Please design the upper shell of a micro servo. It mounts the servo, closes the gears in and guides the output. Datum: middle of the servo's base, x towards the output.

- Case below: rim 22.5 × 11.8 mm at z 13.0, with a 0.7 mm lip inside 1.0 mm walls.
- Chassis: face at z 13.3, M2 screws at x ±14.2, 36 mm between end walls.
- Output: journal 4.3 at x 5.1; hub above z 21.9. Thrust ring, radius 3.3 to 4.0, tops at z 20.7.
- Stop at ±95°: the output's 30° lug, radius 2.15 to 3.3, z 18.7 to 20.5, points to +x at centre.
- Pin: 1.2, x -1.3, top z 21.35; its gear tops at z 20.15.
- Wheels: 10.34 at the pin, z 15.0 to 16.6, with a 4.26 pinion above it; up to 10.3 at the output, to z 20.5.
- Case screws: 1.0, from below at (±9.85, ±4.5), tips z 15.8.
- Top label: 5.8 along x, 10.2 across, 0.1 thick, sunk in the roof at x -7.9.

Stall loads: 46 N on the journal, up to 17 N per ear. Dry, dusty use; 200,000 yearly.

A 10.34 mm wheel inside an 11.8 mm body leaves little wall. The general wall is 1.0 mm, but beside the wheels it thins to 0.55 mm, so I mould the cover in nylon, which fills thin sections readily. Nylon swells about 0.7 % with moisture, so the mould is cut small and the cover is conditioned before fitting.

The output runs in a 4.36 mm bore, 1.1 mm long including a raised collar. The pin sits in a blind seat with 0.15 mm above its end, so it can't prop the cover off its seam. The stop rib spans 360 - 2 × 95 - 30 = 140°, opposite the lug.

The ears are 1.8 mm thick and 32.0 mm overall, with 2.1 mm holes; 17 N gives under 5 MPa there. The screws form their own threads in 0.8 mm pilots in the corner posts. The gate sits on a 0.8 mm pip in a dimple on the tower.

The model, in FreeCAD:

```python
"""Top cover."""

import math
import FreeCAD as App
import Part
from FreeCAD import Vector

length, width, corner_r = 22.5, 11.8, 0.5
wall, draft, edge_r = 1.0, 0.5, 0.2
high_seam = 13.0
roof_z = 18.6
lead_in = 0.3
clear = 0.2  # between the case and what must not touch it
room_corner_r, inner_r = 0.4, 0.25
ear_span, ear_width, ear_z, ear_t = 32.0, 10.2, 13.3, 1.8
ear_pitch, ear_hole, root_r = 28.4, 2.1, 0.25
out_x, centres = 5.1, 6.4
pin_x = out_x - centres
tower_r = width / 2 - 0.08  # all but flush with the drafted side walls
lobe_r, tower_z, waist_r = 3.0, 21.6, 1.0
collar_d, boss_d, collar_h = 6.0, 2.2, 0.3
dimple_x, dimple_d, dimple_depth, pip_d = 0.6, 1.8, 0.2, 0.8  # the cover's pin gate
tower_wall, chamber_r, tower_room_r, lobe_room_r = 0.8, 5.35, 5.25, 2.35
ceiling_z = tower_z - tower_wall
screw_x = 9.85
screw_y = 4.5
post_r = 1.3
screw_hole = 1.15
pilot_d = 0.8
pilot_depth = 4.6
top_label, top_label_x = (5.8, 10.2), -7.9
label_r, label_margin, label_sunk = 0.6, 0.1, 0.15
end_play = 0.1
wheel_gap = 0.25
a_face, b_face, c_face, out_face = 0.8, 0.8, 1.6, 3.65
a_z, c_top = 12.9, 20.15
b_z = a_z + a_face + wheel_gap
c_z = b_z + b_face + wheel_gap
out_z = c_z + c_face + wheel_gap
pin_d, pin_length, pin_z, pin_chamfer, pin_room = 1.2, 9.8, 11.55, 0.1, 0.15  # a needle roller, never over its length, with room above it so that the cover shuts on its seam
thrust_d = 2.4
journal_d, journal_play = 4.3, 0.06
rim_r = 3.3
recess = 1.8
stop_angle = 95
lug_angle = 30
stop_play = 0.1
lean = math.tan(math.radians(draft))
screw_places = [(sx * screw_x, sy * screw_y) for sx in (-1, 1) for sy in (-1, 1)]
corners = [(1, 1, 0), (-1, 1, 90), (-1, -1, 180), (1, -1, 270)]  # sides in x and y, start angle


def edges_at(shape, z):
    """The edges that lie level at height z."""
    def height(e, t):
        return e.valueAt(e.FirstParameter + t * (e.LastParameter - e.FirstParameter)).z

    return [e for e in shape.Edges if all(abs(height(e, t) - z) < 1e-4 for t in (0, 0.4, 1))]


def arc(x, y, r, start, end):
    """Three points of an arc about (x, y)."""
    angles = [math.radians(a) for a in (start, (start + end) / 2, end)]
    return [(x + r * math.cos(a), y + r * math.sin(a)) for a in angles]


def outline(arcs, z):
    """A closed wire at height z: the arcs in order, with lines between them."""
    edges = []
    for this, following in zip(arcs, arcs[1:] + arcs[:1]):
        first, middle, last = [Vector(x, y, z) for x, y in this]
        edges.append(Part.Arc(first, middle, last).toShape())
        start = Vector(following[0][0], following[0][1], z)
        if last.distanceToPoint(start) > 1e-6:
            edges.append(Part.LineSegment(last, start).toShape())
    return Part.Wire(edges)


def rounded_rectangle(size_x, size_y, r, z, x=0.0):
    return outline([arc(x + sx * (size_x / 2 - r), sy * (size_y / 2 - r), r, a, a + 90) for sx, sy, a in corners], z)


def slot(r, z):
    """A slot from the pin to the output shaft."""
    return outline([arc(out_x, 0, r, -90, 90), arc(pin_x, 0, r, 90, 270)], z)


def sector(inner_r, outer_r, height, middle, angle):
    """A part of a ring, angle wide about the direction middle."""
    ring = Part.makeCylinder(outer_r, height, Vector(0, 0, 0), Vector(0, 0, 1), angle)
    ring = ring.cut(Part.makeCylinder(inner_r, height))
    return ring.rotated(Vector(0, 0, 0), Vector(0, 0, 1), middle - angle / 2)


def room_outline(z, inset=0.0):
    """The plan inside the walls, between the screw posts."""
    reach = post_r + room_corner_r  # the corner rounds are centred level with the posts
    arcs = []
    for sx, sy, a in corners:
        x, y = sx * screw_x, sy * screw_y
        c, s = math.cos(math.radians(a)), math.sin(math.radians(a))
        arcs.append(arc(x + reach * s, y - reach * c, room_corner_r - inset, a, a + 90))
        arcs.append(arc(x, y, post_r + inset, a + 270, a + 180))
        arcs.append(arc(x - reach * c, y - reach * s, room_corner_r - inset, a, a + 90))
    return outline(arcs, z)


def pocket(mouth_z, floor_z):
    """The room that a core leaves, rounded round its floor."""
    inset = lean * (floor_z - mouth_z)
    room = Part.makeLoft([room_outline(mouth_z), room_outline(floor_z, inset)], True, True)
    return room.makeFillet(inner_r, edges_at(room, floor_z))


def tower_outline(z, inset=0.0):
    """The plan of the tower and its lobe, with a rounded waist."""
    waist_y = lobe_r + waist_r
    waist_x = out_x - math.sqrt((tower_r + waist_r) ** 2 - waist_y ** 2)
    turn = math.degrees(math.atan2(waist_y, waist_x - out_x))
    return outline([
        arc(out_x, 0, tower_r - inset, -turn, turn),
        arc(waist_x, waist_y, waist_r + inset, turn - 180, -90),
        arc(pin_x, 0, lobe_r - inset, 90, 270),
        arc(waist_x, -waist_y, waist_r + inset, 90, 180 - turn),
    ], z)


def tower_solid():
    """The tower and its lobe, with a cove at the foot that runs out in the side walls."""
    def foot(shape):
        return [e for e in edges_at(shape, roof_z)
                if abs(e.CenterOfMass.x) < length / 2 and abs(e.CenterOfMass.y) < 0.75 * width]

    tower = Part.makeBox(2 * length, 2 * width, 2 * edge_r, Vector(-length, -width, roof_z - 2 * edge_r))
    inset = lean * (tower_z - roof_z)
    tower = tower.fuse(Part.makeLoft([tower_outline(roof_z), tower_outline(tower_z, inset)], True, True)).removeSplitter()
    tower = tower.makeFillet(edge_r / 2, edges_at(tower, tower_z))
    tower = tower.makeFillet(edge_r, foot(tower))
    rim = Part.Face(Part.Wire(Part.sortEdges(foot(tower))[0]))
    return tower.common(rim.translated(Vector(0, 0, -wall)).extrude(Vector(0, 0, tower_z)))


# Body and tower
envelope_top = tower_z + 1
inset = lean * (envelope_top - ear_z)
envelope = Part.makeLoft([
    rounded_rectangle(length, width, corner_r, ear_z),
    rounded_rectangle(length - 2 * inset, width - 2 * inset, corner_r - inset, envelope_top),
], True, True)
cover = envelope.cut(Part.makeBox(2 * length, 2 * width, tower_z, Vector(-length, -width, roof_z)))
cover = cover.makeFillet(edge_r, edges_at(cover, roof_z))
cover = cover.fuse(tower_solid().common(envelope)).removeSplitter()

# Ears
inset = ear_t * math.tan(math.radians(2 * draft))
ears = Part.makeLoft([
    rounded_rectangle(ear_span, ear_width, corner_r, ear_z),
    rounded_rectangle(ear_span - 2 * inset, ear_width - 2 * inset, corner_r - inset, ear_z + ear_t),
], True, True)
ears = ears.makeFillet(edge_r, edges_at(ears, ear_z + ear_t))
cover = cover.fuse(ears).removeSplitter()
on_end_walls = [e for e in cover.Edges if abs(abs(e.CenterOfMass.x) - length / 2) < lean * (ear_t + wall)]
cover = cover.makeFillet(root_r, [e for e in on_end_walls
                                  if abs(e.CenterOfMass.y) < ear_width / 2 and e.CenterOfMass.z > ear_z + root_r])
skirt = Part.Face(rounded_rectangle(length, width, corner_r, ear_z)).extrude(Vector(0, 0, high_seam - ear_z))
cover = cover.fuse(skirt).removeSplitter()
root_x, root_z = length / 2 + root_r, ear_z - root_r
bend = root_r * math.sqrt(0.5)
y = -ear_width / 2
root = Part.Wire([
    Part.LineSegment(Vector(-root_x, y, ear_z), Vector(root_x, y, ear_z)).toShape(),
    Part.Arc(Vector(root_x, y, ear_z), Vector(root_x - bend, y, root_z + bend), Vector(length / 2, y, root_z)).toShape(),
    Part.LineSegment(Vector(length / 2, y, root_z), Vector(-length / 2, y, root_z)).toShape(),
    Part.Arc(Vector(-length / 2, y, root_z), Vector(-root_x + bend, y, root_z + bend), Vector(-root_x, y, ear_z)).toShape(),
])
cover = cover.fuse(Part.Face(root).extrude(Vector(0, ear_width, 0))).removeSplitter()
for x in (-ear_pitch / 2, ear_pitch / 2):
    cover = cover.cut(Part.makeCylinder(ear_hole / 2, ear_t, Vector(x, 0, ear_z)))

# Dimple, shaft collar and the boss over the pin
dimple_z = tower_z - dimple_depth
cover = cover.cut(Part.makeCylinder(dimple_d / 2, dimple_depth, Vector(dimple_x, 0, dimple_z)))
cover = cover.fuse(Part.makeCylinder(pip_d / 2, dimple_depth, Vector(dimple_x, 0, dimple_z))).removeSplitter()
for x, d in ((out_x, collar_d), (pin_x, boss_d)):
    cover = cover.fuse(Part.makeCylinder(d / 2, dimple_depth + collar_h, Vector(x, 0, dimple_z))).removeSplitter()
cover = cover.makeFillet(edge_r / 2, edges_at(cover, tower_z + collar_h))

# Recess for the top label
label_x, label_y = [size + 2 * label_margin for size in top_label]
label = Part.Face(rounded_rectangle(label_x, label_y, label_r + label_margin, roof_z, top_label_x))
cover = cover.cut(label.extrude(Vector(0, 0, -label_sunk)))

# Gear chamber, with the wall thinned beside the wheels
cover = cover.cut(pocket(high_seam, roof_z - wall))
for x, r, bottom, top in ((pin_x, chamber_r, high_seam, roof_z - wall), (out_x, chamber_r, high_seam, roof_z - wall), (out_x, tower_room_r, roof_z - wall, ceiling_z)):
    cover = cover.cut(Part.makeCone(r, r - lean * (top - bottom), top - bottom, Vector(x, 0, bottom)))
inset = lean * (ceiling_z - roof_z + wall)
cover = cover.cut(Part.makeLoft([slot(lobe_room_r, roof_z - wall), slot(lobe_room_r - inset, ceiling_z)], True, True))
cover = cover.removeSplitter()

# Pin seat, stop rib, output bearing and screw pilots
seat = Vector(pin_x, 0, c_top + end_play)
cover = cover.fuse(Part.makeCylinder(thrust_d / 2, ceiling_z - c_top, seat)).removeSplitter()
cover = cover.cut(Part.makeCylinder(pin_d / 2, pin_z + pin_length + pin_room - c_top - end_play, seat))
cover = cover.cut(Part.makeCone(pin_d / 2 + pin_chamfer, pin_d / 2, pin_chamfer, seat))
rib_z = out_z + out_face - recess + clear
rib = sector(journal_d / 2 + stop_play, rim_r - stop_play, ceiling_z - rib_z, 180, 360 - 2 * stop_angle - lug_angle)
cover = cover.fuse(rib.translated(Vector(out_x, 0, rib_z))).removeSplitter()
bearing = Vector(out_x, 0, ceiling_z)
cover = cover.cut(Part.makeCylinder((journal_d + journal_play) / 2, 2 * wall, bearing))
cover = cover.cut(Part.makeCone(journal_d / 2 + stop_play, journal_d / 2, stop_play, bearing))
for x, y in screw_places:
    cover = cover.cut(Part.makeCylinder(pilot_d / 2, pilot_depth, Vector(x, y, high_seam)))
    cover = cover.cut(Part.makeCone(screw_hole / 2, pilot_d / 2, lead_in, Vector(x, y, high_seam)))

result = cover.removeSplitter()
Part.show(result)
```
